The rear wheels of a small robot do not steer, so the inner ends of their two tie rods need a fixed anchor on the frame. From the middle of the rear axle, y points toward the robot's centre and z up. The anchor joins a steel bulkhead whose face is at y = 50 mm; at this height the bulkhead has an opening from x = −61 to 61 mm. The rods' ball joints sit at x = ±14, y = 85, z = 26.4 mm, each on an M8 screw from below, with washers reaching z = 34 mm. The rods run outward along x, are 15 mm across their corners, and tilt 8° up and down. A kerb blow puts 1.2 kN along one rod. Ten are needed a year.

One flat plate can do this: 8 mm S235, laser-cut, then tapped after welding so that heat and spatter cannot spoil the threads. The thickness gives the M8 screws one diameter of thread.

The bulkhead is open in the middle, so the plate has wings out to x = ±89 mm, which leaves 28 mm to weld on each side. The blow's moment about the bulkhead is 1.2 kN × 35 mm = 42 N m. Shared by welds about 150 mm apart, it adds only 280 N to the 600 N that each takes directly.

Toward the joints the plate narrows to a 52 mm tongue. A full-width plate would be struck by the rods: at x = 89 mm a rod tilted 8° has its top near z = 44 mm, well above the plate's underside at 34 mm. Beside the tongue it rises freely.

The part in build123d (millimetres):

```python
"""Toe plate. Holds the inner ends of the rear tie rods, which rise beside its tongue; its underside is z = 0, and its origin lies 34 mm above the middle of the rear axle."""

from build123d import *

LINK_T = 8
LINK_L = 85
PITMAN_X = 14
BULKHEAD_T = 5
BULKHEAD_GAP = 90
PITMAN_WINDOW = 61
SIDES = (1, -1)


def round_sketch(places, d):
    """A sketch of circles, for the caller to cut as round holes."""
    with BuildSketch() as circles:
        with Locations(*places):
            Circle(d / 2)
    return circles.sketch


TIE_HOLES = [(s * PITMAN_X, LINK_L) for s in SIDES]

root, wing, tongue = BULKHEAD_GAP / 2 + BULKHEAD_T, PITMAN_WINDOW + 28, PITMAN_X + 12
half = [(wing, root), (wing, root + 12), (tongue, root + 24), (tongue, LINK_L + 13)]
with BuildPart() as plate:
    with BuildSketch() as outline:
        Polygon(*half, *[(-x, y) for x, y in reversed(half)], align=None)
        fillet(outline.vertices().filter_by(lambda v: v.Y > root + 1), 8)
        add(round_sketch(TIE_HOLES, 8), mode=Mode.SUBTRACT)
    extrude(amount=LINK_T)

result = plate.part
```
